This gear drives the limbs of a toy robot through a face ratchet, and must back away when the limbs are held. Datum: its spring end, z = 0, on a 2 mm steel axle.

A washer 5 mm across pushes at z = 0, with 6.5 N in mesh and 7.8 N when the ratchet rides up. Two 12-tooth module 0.5 pinions, shifted +0.3, mesh with it on 14.5 mm centres: one drives it at 3.83:1, the other it drives, with up to 5 mN·m at that pinion. The teeth of both cover z = 2.8 to 5.6. The driving pinion is one piece with a gear 23.6 mm across, at z = 0.6 to 2.6, which reaches to 2.7 mm from the axle's centre.

The ratchet's other half is a PA6 flange, 12.6 mm across and 0.8 mm thick. It has 12 radial teeth, 0.5 mm high with 45° flanks, between radii of 4 and 6.1 mm; their tips reach z = 4.3. It must let go at about 59 mN·m in either direction. Greased; 200,000 a year.

Ratio and centres give 46 teeth at module 0.5, shifted −0.3 to suit the pinions. Acetal runs well against the PA6 ratchet half and moulds to gear accuracy, ratchet included, so no second piece has to be joined on.

The toothed rim is 2 mm wide, from z = 3.4 to 5.4. When the ratchet rides up, the wheel moves back 0.5 mm, to 2.9 to 4.9, and both pinions still cover it fully. It stays 0.3 mm clear of the driving pinion's gear. The flange sinks into a 13.2 mm recess in the rim, which keeps the pair short and leaves a 0.9 mm web with the twelve teeth on it.

A hub, 4.4 mm across and 3.4 mm long, passes that gear with 0.5 mm to spare, takes the washer and gives the 2.1 mm bore enough length to slide without tilting.

Release: 7.8 N × tan(45° + 11.3°) × 5.05 mm is about 59 mN·m with friction of 0.2. At that torque the rim teeth carry 59/11.5 = 5.1 N for the ratchet and up to 5/3 = 1.7 N for the driven pinion, so only 6.8 N where the driving pinion meshes.

The part in FreeCAD (millimetres):

```python
"""Clutch wheel. It backs away along its axle, against the spring, when the limbs are held."""

import math
import FreeCAD as App
import Part
from FreeCAD import Vector

DRAFT = 0.6
MODULE, SHIFT, BACKLASH = 0.5, 0.3, 0.05
SLOW_TEETH = 46
GEAR_W = 2
AXLE_D = 2
CLUTCH_HUB = 3.4
CLUTCH_WEB = 0.9
DOGS, DOG_RING, DOG_H = 12, (4, 6.1), 0.5
CLUTCH_FLANGE = (12.6, 0.8)


def polar(radius, angle):
    return Vector(radius * math.cos(math.radians(angle)), radius * math.sin(math.radians(angle)), 0)


def teeth(count, shift, phase=0):
    """An involute outline, with a tooth on +x before it is turned by phase pitches."""
    pressure, pitch = math.radians(20), MODULE * count / 2
    base, tip, foot = pitch * math.cos(pressure), pitch + MODULE * (0.9 + shift), pitch - MODULE * (1.25 - shift)
    involute = lambda a: math.tan(a) - a
    thickness = MODULE * (math.pi / 2 + 2 * shift * math.tan(pressure)) - BACKLASH
    half = lambda r: math.degrees(thickness / 2 / pitch + involute(pressure) - involute(math.acos(min(base / r, 1))))
    start, edges = max(base, foot), []
    for k in range(count):
        middle = 360 * (k + phase) / count
        flanks = [[polar(r, middle + way * half(r)) for r in (start, (start + tip) / 2, tip)] for way in (-1, 1)]
        gap = [flanks[1][0], polar(foot, middle + half(foot)), polar(foot, middle + 360 / count - half(foot)),
               polar(start, middle + 360 / count - half(start))]
        gap = gap if start > foot else gap[1:3]
        edges += [Part.Arc(*flanks[0]).toShape(),
                  Part.LineSegment(flanks[0][2], flanks[1][2]).toShape(),
                  Part.Arc(*flanks[1][::-1]).toShape()]
        edges += [Part.LineSegment(a, b).toShape() for a, b in zip(gap, gap[1:])]
    return Part.Face(Part.Wire(edges))


def bore(d, z0, z1):
    """A hole along z with a lead-in at each open end."""
    r = d / 2
    return [Part.makeCylinder(r, z1 - z0, Vector(0, 0, z0)),
            Part.makeCone(r + 0.3, r, 0.3, Vector(0, 0, z0)),
            Part.makeCone(r, r + 0.3, 0.3, Vector(0, 0, z1 - 0.3))]


def dogs(foot, tip, phase):
    """One face of the ratchet: radial teeth with flanks at 45 degrees, which let go either way."""
    sections = []
    for r in DOG_RING:
        half = r * math.tan(math.pi / DOGS / 2) - 0.02
        points = [Vector(r, -half - DOG_H / 2, foot), Vector(r, half + DOG_H / 2, foot),
                  Vector(r, half - DOG_H / 2, tip), Vector(r, DOG_H / 2 - half, tip)]
        sections.append(Part.makePolygon(points + points[:1]))
    tooth = Part.makeLoft(sections, True, True)
    return [tooth.rotated(Vector(0, 0, 0), Vector(0, 0, 1), 360 * (k + phase) / DOGS) for k in range(DOGS)]


floor = CLUTCH_HUB + CLUTCH_WEB

hub = Part.makeCone(2.2 - CLUTCH_HUB * math.tan(math.radians(DRAFT)), 2.2, CLUTCH_HUB)
gear = teeth(SLOW_TEETH, -SHIFT, 0.5).extrude(Vector(0, 0, GEAR_W)).translated(Vector(0, 0, CLUTCH_HUB))
wheel = hub.fuse(gear).removeSplitter()
wheel = wheel.cut(Part.makeCylinder((CLUTCH_FLANGE[0] + 0.6) / 2, GEAR_W, Vector(0, 0, floor)))
wheel = wheel.fuse(dogs(floor, floor + DOG_H, 0)).removeSplitter()
wheel = wheel.cut(bore(AXLE_D + 0.1, 0, floor)).removeSplitter()

result = wheel
Part.show(result)
```
